An upright ball screw is driven by a servo that hangs beside it. The plate that joins them lies on the screw's end block. All sizes start at the screw's axis.

- End block: four M5 threads on a 49.5 mm square. A bearing pair of 26 mm diameter stands 3 mm out of it, with a shim on top, 0.5 mm nominally and chosen for each pair from its measured width. The plate must nip both by 0.03 mm. A nut 18.5 mm across its corners turns inside.
- Servo: axis at 90 mm, pilot 50 mm, four M5 screws on a 49.5 mm square. The belt must be tightened here.
- Sheet cover: 177 x 73 mm inside, its middle 35 mm toward the servo, held by an M3 screw at each short end.

The screw pushes with 2.2 kN at its peak, and the belt pulls with 120 N. Twenty a year.

The plate does three jobs: it clamps the bearings, carries the servo and holds the cover. I mill it from 10 mm 6061 aluminium, 176.5 x 72 mm, which leaves the cover 0.5 mm of play along each long side, and 0.5 mm lengthwise. At the full 177 mm a tight fold or a coat of paint would jam it. The end away from the servo is the one that stands back, since the other has no metal to spare.

The bearing seat is 26.05 mm wide and 3 + 0.5 − 0.03 = 3.47 mm deep, which gives the nip once the shim is chosen to suit the measured pair and seat: 0.03 mm is less than their tolerances. A 21 mm bore lets the nut turn and leaves a lip 6.5 mm thick. The 2.2 kN peak shears that by 2,200 / (π × 26 × 6.5) = 4 MPa.

For the belt, the pilot's opening and the servo's four screw holes are slots, 3 mm longer than wide. The pilot fits to 0.2 mm across its slot, which keeps the servo in line as it slides; the screws in their slots keep it from turning.

The cover's M3 threads go into the ends, drilled only 6 mm deep: beside the servo just 0.9 mm is left to the pilot's slot. Anodising finishes it.

CAD program (build123d, mm):

```python
"""Belt plate. About the Z screw; the servo slides in its slots to tighten the belt."""

from build123d import *

def row(count, pitch):
    return [(k - (count - 1) / 2) * pitch for k in range(count)]


def grid(a, b):
    return [(x, y) for x in row(2, a) for y in row(2, b)]


PITCH = {3: 0.5, 4: 0.7, 5: 0.8, 6: 1, 8: 1.25, 10: 1.5, 16: 2}
TAP_DRILL = {3: 2.5, 4: 3.3, 5: 4.2, 6: 5, 8: 6.8, 10: 8.5, 16: 14}
CLEAR = {3: 3.4, 4: 4.5, 5: 5.5, 6: 6.6, 8: 9, 10: 11}
LEAD_IN = 0.5
SHEET = 1.5
SEAM = 1
NUT_PLAY = 0.05
PAIR_D = 26
PAIR_OUT = 3
PAIR_LIP = 21
PAIR_NIP = 0.03
SHIM_T = 0.5
SERVO_PILOT = 50
SERVO_SCREWS = 49.5
Z_AXIS_X = -35
BELT_CENTRES = 90
BELT_BOX = (180, 76, 50)
BELT_PLATE_T = 10
BELT_TAKE_UP = 3
COVER_PLAY = 0.5  # lengthwise, all at the end away from the servo
CUT = Mode.SUBTRACT
X = Vector(1, 0, 0)
Z = Vector(0, 0, 1)


def bosses(points, normal, d, height, mode=Mode.ADD):
    with Locations(*[Plane(p, z_dir=normal) for p in points]):
        Cylinder(d / 2, height, align=(Align.CENTER, Align.CENTER, Align.MIN), mode=mode)


def holes(points, normal, d, depth):
    """Holes into the face that looks along normal. A tapped through hole is drawn at its major diameter."""
    bosses(points, -normal, d, depth, CUT)


def tapped(points, normal, d, depth):
    """Blind threads, drilled three pitches deeper."""
    holes(points, normal, d, depth)
    holes(points, normal, TAP_DRILL[d], depth + 3 * PITCH[d])


def seat(point, normal, d, depth):
    """A bored seat with its lead-in."""
    holes([point], normal, d, depth)
    with Locations(Plane(point, z_dir=-normal)):
        Cone(d / 2 + LEAD_IN, d / 2, LEAD_IN, align=(Align.CENTER, Align.CENTER, Align.MIN), mode=CUT)


def rounded(w, h, r, at=((0, 0),), plane=Plane.XY):
    """Sketch: rectangles with round corners."""
    with BuildSketch(plane) as sketch:
        with Locations(*at):
            RectangleRounded(w, h, r)
    return sketch.sketch


w, d = BELT_BOX[0] - 2 * SHEET - COVER_PLAY, BELT_BOX[1] - 2 * SHEET - SEAM
middle = COVER_PLAY / 2 - Z_AXIS_X
with BuildPart() as plate:
    extrude(rounded(w, d, 4, [(middle, 0)]), BELT_PLATE_T)
    holes([(0, 0, BELT_PLATE_T)], Z, PAIR_LIP, BELT_PLATE_T)
    seat((0, 0, 0), -Z, PAIR_D + NUT_PLAY, PAIR_OUT + SHIM_T - PAIR_NIP)
    holes([(x, y, BELT_PLATE_T) for x, y in grid(SERVO_SCREWS, SERVO_SCREWS)], Z, CLEAR[5], BELT_PLATE_T)
    with BuildSketch():
        with Locations((BELT_CENTRES, 0)):
            SlotCenterToCenter(BELT_TAKE_UP, SERVO_PILOT + 0.2)
            with GridLocations(SERVO_SCREWS, SERVO_SCREWS, 2, 2):
                SlotCenterToCenter(BELT_TAKE_UP, CLEAR[5])
    extrude(amount=BELT_PLATE_T, mode=CUT)
    for end in (X, -X):
        tapped([Vector(middle, 0, BELT_PLATE_T / 2) + end * (w / 2)], end, 3, 4.5)

result = plate.part
```
